Three rings in halves cover the neck of a toy dinosaur; this is the upper half of the foremost one. Measured ahead of the neck's pivot and up from the seam between the halves, the ring behind it ends at 46 mm, 62 mm wide and 41 high. The back of the head, 54 mm wide, reaches into the front. A flat bar inside carries the rings. Its top lies 6.5 mm above the seam, with 2.4 mm holes 55.5 mm ahead and 24.6 to each side, through which 2.2 mm screws come from below. Leads to the head run up to 37 mm above the seam. Children will carry the 1.2 kg toy by its neck, and it may fall 0.85 m. Yearly need: 100,000.

The half ring is a plain arch, 18.7 mm long from 46.3 to 65 mm ahead of the pivot. That leaves 0.3 mm to the next ring at the seam. The end faces of both lean in 1° for draft, so the gap grows to 1.8 mm at the top. The rear edge stands a little proud of that ring, so the neck looks stepped.

Being carried and dropped sets the wall at 2.5 mm of ABS. The inside is still 40 mm high over the seam, clear of the leads, and about 57 mm wide at the front, clear of the head.

Two 4.4 mm bosses come down to the bar, and the screws cut their thread in them. With the screws coming from below, the visible top stays whole. It has a panel sunk 0.6 mm, with moulded scales. The panel covers most of the top, and between its scales the wall is 1.9 mm. That is enough for carrying: with the toy's whole 12 N on the middle of a flat strip 60 mm long, 17 wide and 1.9 thick, the ABS bears about 17 MPa, and it yields at about 40. For the fall it is unproven: moulded toys must be dropped on their necks. If the panel cracks, the inside must come in by 0.6 mm; at 39.4 mm high and about 56 wide it still clears the leads and the head.

Both ends are open, the bosses face the seam, and the panel and scales release upward, so a simple two-part mould makes it.

The part in FreeCAD (millimetres):

```python
"""Upper ring 1."""

from math import cos, hypot, radians, sin, sqrt, tan

import FreeCAD as App
import Part
from FreeCAD import Vector

NECK_WALL = 2.5
DRAFT = 0.6  # degrees, on ribs, bosses and bores
RELIEF = 0.6  # depth of panels and grooves
SCALE = 5.4  # pitch of the moulded scales
MID = 1.4  # ribs and bosses are sunk this far under a shell's surface
FAR = 60
PILOT, BOSS = 1.75, 4.4
NECK_SEAM, SPINE_AT = -11, -6  # the seam and the middle of the flat bar's thickness, under the neck's middle

RING = ((-46.3, 32, 42.5), (-56, 31.7, 42.5), (-65, 31.3, 43))  # X, half the width, height


def spaced(rows, count):
    """Rows at even steps, on curves through the given ones that never overshoot."""
    steps = [hypot(*(v - u for u, v in zip(a, b))) for a, b in zip(rows, rows[1:])]
    rates = [[(v - u) / h for u, v in zip(a, b)] for a, b, h in zip(rows, rows[1:], steps)]
    slopes = [rates[0], *([2 * p * q / (p + q) if p * q > 0 else 0 for p, q in zip(a, b)] for a, b in zip(rates, rates[1:])), rates[-1]]
    result = []
    for i in range(count):
        s, k = sum(steps) * i / (count - 1), 0
        while k < len(steps) - 1 and s > steps[k]:
            s, k = s - steps[k], k + 1
        t, h = s / steps[k], steps[k]
        result.append([(1 + 2 * t) * (1 - t) ** 2 * a + t * (1 - t) ** 2 * h * p + t * t * (3 - 2 * t) * b + t * t * (t - 1) * h * q for a, b, p, q in zip(rows[k], rows[k + 1], slopes[k], slopes[k + 1])])
    return result


def inset(rows, wall):
    """The rows of a surface that lies one wall further in. It runs past the open ends."""
    result = []
    for k, (x, half, high) in enumerate(rows):
        before, after = rows[max(k - 1, 0)], rows[min(k + 1, len(rows) - 1)]
        run = abs(after[0] - before[0])
        past = wall / 2 if k == 0 else -wall / 2 if k == len(rows) - 1 else 0
        result.append((x + past, half - wall * hypot(1, (after[1] - before[1]) / run), high - wall * hypot(1, (after[2] - before[2]) / run)))
    return result


def arch(r, skirt, tip, lean=2.0, full=0.62, crown=0.5):
    """full: 0.55 is an ellipse, 1 nearly square; crown: where the top lies from side to side."""
    x, half, high = r
    high += skirt
    tilt = high * tan(radians(lean)) / (2 * half)
    net = ((0, 0), (tilt * full, full), (tilt + (crown - tilt) * (1 - full), 1), (1 - tilt - (1 - crown - tilt) * (1 - full), 1), (1 - tilt * full, full), (1, 0))
    poles = [Vector(x + tip * high * v, half * (2 * u - 1), high * v - skirt) for u, v in net]
    curve = Part.BSplineCurve()
    curve.buildFromPolesMultsKnots(poles, [4, 2, 4], [0, 1, 2], False, 3)
    return Part.Wire([curve.toShape(), Part.makeLine(poles[-1], poles[0])])


def ring_skin(wall=0.0):
    """A smooth solid over the parting, through the rows, or one wall inside them. It reaches a little under the parting."""
    lean = tan(radians(1))  # the end faces lean in, for draft
    rows = spaced(inset(RING, wall), 3)
    return Part.makeLoft([arch(r, 0.5 + wall / 4, tip) for r, tip in zip(rows, (-lean, 0, lean))], True, False, False, 8)


def post(x, y, root, tip, d):
    """A boss, or the core pin of a bore: d across at its tip, wider toward its root."""
    high = abs(tip - root)
    return Part.makeCone(d / 2 + high * tan(radians(DRAFT)), d / 2, high, Vector(x, y, root), Vector(0, 0, tip - root))


def bore(x, y, mouth, end, d):
    """A hole that is d across at its mouth and narrows with the draft of its core pin."""
    return post(x, y, mouth - 0.5, end, d - 2 * (end - mouth) * tan(radians(DRAFT)))


def polygon(points):
    return Part.Face(Part.makePolygon([*points, points[0]]))


def between(first, second):
    """The solid between two flat rings of corners."""
    sides = [(first[k - 1], first[k], second[k], second[k - 1]) for k in range(len(first))]
    solid = Part.Solid(Part.Shell([polygon(ring) for ring in (first, second, *sides)]))
    if solid.Volume < 0:
        solid.reverse()
    return solid


def grown(corners, by):
    """An outline with each edge moved outward."""
    edges = list(zip(corners, corners[1:] + corners[:1]))
    sense = 1 if sum(a.cross(b).z for a, b in edges) > 0 else -1
    normals = [(b - a).normalize().cross(Vector(0, 0, sense)) for a, b in edges]
    return [p + (m + n) * (by / (1 + m.dot(n))) for p, m, n in zip(corners, normals[-1:] + normals[:-1], normals)]


def trim(points):
    """What the cavity takes away inside an outline."""
    root, tip = 48, -1
    corners = [Vector(x, y, 0) for x, y in points]
    wide = grown(corners, (root - tip) * tan(radians(DRAFT)))
    return between([p + Vector(0, 0, root) for p in wide], [p + Vector(0, 0, tip) for p in corners])


def both_sides(half):
    """An outline from its half at +Y."""
    return (*half, *((x, -y) for x, y in reversed(half)))


def half_of(half):
    """The same half, closed along the middle."""
    return ((half[0][0], 0), *half, (half[-1][0], 0))


def polar(r, angle, at=(0, 0)):
    return at[0] + r * cos(radians(angle)), at[1] + r * sin(radians(angle))


def summit(body, x, y):
    """The point of a surface over a place."""
    inside = Part.makeLine(Vector(x, y, -FAR), Vector(x, y, FAR)).common(body)
    return max((v.Point for v in inside.Vertexes), key=lambda p: p.z)


def normal_at(body, point):
    vertex = Part.Vertex(point)
    face = min(body.Faces, key=lambda f: f.distToShape(vertex)[0])
    return face.normalAt(*face.Surface.parameter(point))


def scale_at(top, normal, size, depth=0.4):
    """One six-sided scale on a surface. On a steep flank it is lower, and its downhill side lies along the pull."""
    run, slope = Vector(0, 1, 0), hypot(normal.x, normal.y)
    fall = slope / normal.z
    x_dir = (run - normal * run.dot(normal)).normalize()
    y_dir = normal.cross(x_dir)
    uphill = (Vector(0, 0, 1) - normal * normal.z) * (1 / max(slope, 0.01))
    high = min(0.5, 1.5 / max(fall, 1))
    lean = max(fall / 2 + 0.1, 0.3 / depth * 0.8)
    corners = [polar(size / sqrt(3), 30 + 60 * k + 6 * sin(top.x + top.y + 2 * k)) for k in range(6)]
    rings = []
    for z in (-depth, high):
        grow = 1 - 2 * lean * z / size
        middle = top + (normal + uphill * max(fall + 0.2 - lean, 0)) * z
        rings.append([middle + x_dir * (u * grow) + y_dir * (v * grow) for u, v in corners])
    return between(*rings)


def scales(body, outline):
    """Rows of scales inside an outline; each row runs down the shell's flank."""
    face, found = polygon([Vector(x, y, 0) for x, y in outline]), []
    box = face.BoundBox
    count = int(box.XLength / SCALE / 0.9)
    for j in range(count):
        x = (box.XMin + box.XMax) / 2 - (j - (count - 1) / 2) * SCALE * 0.9
        y = box.YMin + SCALE * (0.5 + j % 2 / 2)
        while y < box.YMax:
            top = summit(body, x, y)
            normal = normal_at(body, top)
            if normal.z < 0.17:
                break
            one = scale_at(top, normal, SCALE - 1)
            low = min((v.Point for v in one.Vertexes), key=lambda p: p.z)
            if all(face.isInside(Vector(v.X, v.Y, 0), 1e-6, True) for v in one.Vertexes) and 0.8 < low.z < summit(body, low.x, low.y).z - 0.05 / normal.z:
                found.append(one)
            y += SCALE * normal.z / hypot(normal.z, normal.y)
    return found


def paired(shapes):
    """With their mirror images across the middle."""
    return [*shapes, *(s.mirror(Vector(0, 0, 0), Vector(0, 1, 0)) for s in shapes)]


SPINE_HALF = 1.5
RING_SCREWS = (-55.5, 24.6)  # X, and distance from the middle

mid, layer = ring_skin(MID), ring_skin(RELIEF)
screws = [(RING_SCREWS[0], way * RING_SCREWS[1], SPINE_HALF + SPINE_AT - NECK_SEAM) for way in (1, -1)]
rear, front, half = RING[0][0], RING[-1][0], RING[1][1]
panel = ((front + 2.5, half - 13), (front + 4.5, half - 7.5), (rear - 2.5, half - 6.5))

shell = ring_skin().cut(ring_skin(NECK_WALL))
shell = shell.common(Part.makeBox(2 * FAR, 2 * FAR, FAR, Vector(-2 * FAR, -FAR, 0)))
shell = shell.cut(trim(both_sides(panel)).cut(layer))

# Bosses that screws cut their thread in; a screw is (x, y, height of the boss's end)
for x, y, z in screws:
    shell = shell.fuse(post(x, y, FAR, z, BOSS).common(mid)).removeSplitter()
for x, y, z in screws:
    roof = min(summit(mid, *polar(PILOT / 2, a, (x, y))).z for a in (1, 91, 181, 271))
    shell = shell.cut(bore(x, y, z, min(roof - 0.5, z + 9 * PILOT), PILOT + 0.05))

shell = shell.multiFuse(paired(scales(layer, half_of(panel))))

result = shell.removeSplitter()
Part.show(result)
```
